Under the 4 mm deck of a leaf loader's base run two of these cross members, 1,000 a year in all, which keep the deck from sagging between its end legs. The legs stand 728 mm apart inside and meet the deck in bends of 4 mm inside radius; the fan housing's back plate bolts against the member with two M8 bolts, 200 mm either side of the middle and 22 mm below the deck's underside. At worst one member carries the whole 153 kg machine in a 2 g bump, entering at engine bolts 133 mm either side of the middle, outdoors and in road spray.

A 2 g bump makes 153 kg into 3,000 N, or 1,500 N at each engine bolt line, 231 mm from the leg. A flat bar on edge, 60 by 4 mm, has a section modulus of 2,400 mm³, so it sees 144 MPa without help from the deck. Mild steel S235 carries that.

It is a laser-cut plate, welded to the deck and both legs, then powder coated with the base. The length is 727.4 mm, which leaves 0.3 mm at each end to drop it in. The two top corners are cut off by 4 mm; square ones would foul the bends and hold the bar off the deck. The 9 mm bolt holes lie 8 mm from mid-depth, where bending stress is low. Both members are cut alike, so there is one part to stock.

The model, in FreeCAD:

```python
"""Skid beam."""

import FreeCAD as App
import Part
from FreeCAD import Vector

FRAME_T = 4
M8_CLEAR = 9
CUT_PLAY = 0.6
SKID_L = 736
DECK_Z = 176
BEAM_H = 60
SKID_BOLT_Z, SKID_BOLT_PITCH = 150, 400  # their heads lie outside the impeller's sweep

length = SKID_L - 2 * FRAME_T - CUT_PLAY
x = length / 2
outline = Part.makePolygon([
    Vector(-x, -BEAM_H, 0),
    Vector(x, -BEAM_H, 0),
    Vector(x, -FRAME_T, 0),
    Vector(x - FRAME_T, 0, 0),
    Vector(-x + FRAME_T, 0, 0),
    Vector(-x, -FRAME_T, 0),
    Vector(-x, -BEAM_H, 0),
])
beam = Part.Face(outline).extrude(Vector(0, 0, FRAME_T))

bolt_y = SKID_BOLT_Z + FRAME_T - DECK_Z
for bolt_x in (-SKID_BOLT_PITCH / 2, SKID_BOLT_PITCH / 2):
    beam = beam.cut(Part.makeCylinder(M8_CLEAR / 2, FRAME_T + 2, Vector(bolt_x, bolt_y, -1)))

result = beam
Part.show(result)
```
